On a vertical-axis wind turbine, a steel column turns with the rotor and carries the three upper blade arms. You are designing its head, which joins the arms to the column's tube.

The datum is the face on which the arms lie. They are 4.76 mm thick and 120° apart. Each has two 6.6 mm holes on an 84 mm circle, 30° to either side of its centreline, for M6 screws from above at 8 kN. Each also has two 8.2 mm eyes on a 66 mm circle, 42° to either side, for dowels 8 mm across and 9 mm long. The tube comes from below on the axis, 31.75 mm outside with a 5 mm wall.

At 900 rpm the blades twist the column with 360 N m. The arms must run true to the column's foot, 216.5 mm below. Rain must not enter the tube from above. We build 3,000 turbines a year, each with one.

Friction alone can't hold the arms: six M6 screws at 8 kN give 6 × 8,000 × 0.13 × 0.042 = 262 N m, against 360. So six dowels share the twist, at 360 / (6 × 0.033) = 1.8 kN each.

The plate is 110 mm across and 7 mm thick, with six M6 threads right through it. A dowel seat round a screw would take 6 mm of that thread, so the 7.98 mm seats stand beside the screws, with 4.9 mm of steel between.

Underneath, a hub 40 mm across and 9 mm high deepens the tube's socket to 12 mm. The socket is 32.05 mm wide, so the tube slips in, and it stops 4 mm short of the arms' face. That solid floor shuts out the rain.

S355 is strong and welds well. The plate is turned from a sawn slug and welded to the tube. Its face and holes are cut only afterwards, from the column's foot, so weld distortion doesn't tilt the arms.

The part in build123d (millimetres):

```python
"""Column top plate, drawn upside down: the arms' face is z = 0, and the tube's socket opens toward +z."""

import math
from collections import namedtuple
from build123d import *

M6 = 6
EDGE = 0.5  # chamfer on turned edges
POLE_H = 500  # height at which the turbine sits on its pole
WELD_PLAY = 0.3
GENERATOR_Z = POLE_H + 99
BOSS_H = 37.5
HUB_CIRCLE = 84
HUB_SCREWS = 6
ARM_START = 180 / HUB_SCREWS  # each arm lies between two screws
DOWEL_D = 8
DOWEL_SEAT_D = DOWEL_D - 0.02
COLUMN_Z = GENERATOR_Z + BOSS_H
COLUMN_H = 216.5
TUBE_D = 31.75
TOP_D, TOP_T, TOP_HUB_D, TOP_HUB_H = 110, 7, 40, 9
HUB_DRAFT, HUB_ROOT_R = 5, 1.5
SOCKET_D = TUBE_D + WELD_PLAY
SOCKET_FLOOR = 4
TOP_DOWEL_CIRCLE, TOP_DOWEL_SPREAD = 66, 42  # the top plate needs all its thickness for the threads, so two dowels stand beside each upper arm's screws
LOWER_ARM_T, UPPER_ARM_T = 3.42, 4.76
Arm = namedtuple("Arm", "z angle reach skew way t bend offset")
LOWER_ARM = Arm(GENERATOR_Z - BOSS_H - LOWER_ARM_T / 2, 12, 255, 6, -1, LOWER_ARM_T, 6.5, 14)
UPPER_ARM = Arm(COLUMN_Z + COLUMN_H + UPPER_ARM_T / 2, -18, 245, 0, 1, UPPER_ARM_T, 9, 17.5)
BLADES = 3


def polar(r, angle, z=0.0):
    return Vector(r * math.cos(math.radians(angle)), r * math.sin(math.radians(angle)), z)


def lean(height, angle):
    return height * math.tan(math.radians(angle))


def turned(profile):
    """A body of revolution about Z from its corners: (r, z), or (r, z, radius) where it is rounded."""
    with BuildPart(mode=Mode.PRIVATE) as body:
        with BuildSketch(Plane.XZ) as half:
            with BuildLine():
                Polyline(*(corner[:2] for corner in profile), close=True)
            make_face()
            for r, z, radius in (corner for corner in profile if len(corner) == 3):
                fillet(half.vertices().sort_by_distance((r, z, 0))[0], radius)
        revolve(axis=Axis.Z)
    return body.part


def dowel_eyes(arm):
    circle, spread = (HUB_CIRCLE, ARM_START) if arm == LOWER_ARM else (TOP_DOWEL_CIRCLE, TOP_DOWEL_SPREAD)
    return [polar(circle / 2, s * spread) for s in (-1, 1)]


def flange_back(d, t, hub_d, hub_h):
    """From the socket's mouth over the hub to the rim."""
    top = t + hub_h
    return [(SOCKET_D / 2 + EDGE, top), (hub_d / 2 - lean(hub_h, HUB_DRAFT), top, hub_h / 4), (hub_d / 2, t, HUB_ROOT_R), (d / 2 - EDGE, t), (d / 2, t - EDGE)]


def flange_socket(top):
    return [(SOCKET_D / 2, SOCKET_FLOOR), (SOCKET_D / 2, top - EDGE)]


def top_dowels():
    """As seen from above, on the assembled column."""
    return [eye.rotate(Axis.Z, ARM_START + 360 * k / BLADES) for k in range(BLADES) for eye in dowel_eyes(UPPER_ARM)]


with BuildPart() as plate:
    add(turned([*flange_back(TOP_D, TOP_T, TOP_HUB_D, TOP_HUB_H), (TOP_D / 2, EDGE), (TOP_D / 2 - EDGE, 0), (0, 0), (0, SOCKET_FLOOR), *flange_socket(TOP_T + TOP_HUB_H)]))
    with PolarLocations(HUB_CIRCLE / 2, HUB_SCREWS):
        Hole(M6 / 2)
    with Locations(*((seat.X, -seat.Y) for seat in top_dowels())):
        Hole(DOWEL_SEAT_D / 2)

result = plate.part
```
